Under a spraying drone's nose a small camera tilts from straight ahead to straight down. It needs a bracket; 1,200 a year.

Datum: the tray's flat underside, with x = 0 at the camera's centre.

- Tray: two M3 screws come down through it at x -12 and x 14, with room for nuts below.
- Tilt motor: 28 mm round, its back face at x 30, tilt axis 93 mm below the tray. Two M3 threads lie 8 mm above and below that axis.
- The camera swings within about 25 mm of the axis, between x -16 and the motor. A radar just in front reaches 63 mm down.
- Camera and motor together weigh 67 g.
- Two-bladed propellers turn at about 2,020 rpm in hover and 2,800 rpm at most; the picture mustn't shake.
- Spray and daily hosing.

An angle is enough: a flange under the tray and one leg down to the motor. It is laser-cut from 5052-H32, which bends well, and bent once at a 5 mm inside radius.

Shake sets the thickness. A 28 mm wide leg, 4 mm thick, with 67 g at 89 mm below the flange bends at very roughly 100 Hz. In 2 mm sheet that would be about 35 Hz, right on the rotors' 34 Hz in hover. At full thrust the blades pass at 93 Hz, which is close, so the picture has to be tested there.

The width equals the motor's diameter. The leg ends 16 mm below the tilt axis, which leaves metal round the lower screw. All four holes are 3.4 mm, plain clearance for M3, so the bracket has no threads. Tumbling takes the edges off before painting.

The part in CadQuery (millimetres):

```python
"""Camera bracket. The tray's underside, the brief's datum, lies at z = -41 here."""

import cadquery as cq

SIDES = (1, -1)
CLEAR = {3: 3.4, 4: 4.5, 5: 5.5, 6: 6.6, 8: 8.4}
TRAY_Z = -41
CAMERA_Z = -134
GIMBAL_X = 30
GIMBAL_SCREWS_X = (-12, 14)

GIMBAL_W, GIMBAL_T, GIMBAL_BEND, GIMBAL_START, GIMBAL_END, GIMBAL_SCREW_Z = 28, 4, 5, -20, CAMERA_Z - 16, 8

bend_x = GIMBAL_X - GIMBAL_BEND
bend_z = TRAY_Z - GIMBAL_T - GIMBAL_BEND

bracket = (
    cq.Workplane("XZ")
    .moveTo(GIMBAL_START, TRAY_Z)
    .lineTo(bend_x, TRAY_Z)
    .tangentArcPoint((GIMBAL_X + GIMBAL_T, bend_z), relative=False)
    .lineTo(GIMBAL_X + GIMBAL_T, GIMBAL_END)
    .lineTo(GIMBAL_X, GIMBAL_END)
    .lineTo(GIMBAL_X, bend_z)
    .tangentArcPoint((bend_x, TRAY_Z - GIMBAL_T), relative=False)
    .lineTo(GIMBAL_START, TRAY_Z - GIMBAL_T)
    .close()
    .extrude(GIMBAL_W / 2, both=True)
)

tray_holes = (
    cq.Workplane("XY", origin=(0, 0, TRAY_Z))
    .pushPoints([(x, 0) for x in GIMBAL_SCREWS_X])
    .circle(CLEAR[3] / 2)
    .extrude(-GIMBAL_T)
)
camera_holes = (
    cq.Workplane("YZ", origin=(GIMBAL_X, 0, CAMERA_Z))
    .pushPoints([(0, s * GIMBAL_SCREW_Z) for s in SIDES])
    .circle(CLEAR[3] / 2)
    .extrude(GIMBAL_T)
)

result = bracket.cut(tray_holes).cut(camera_holes)
```
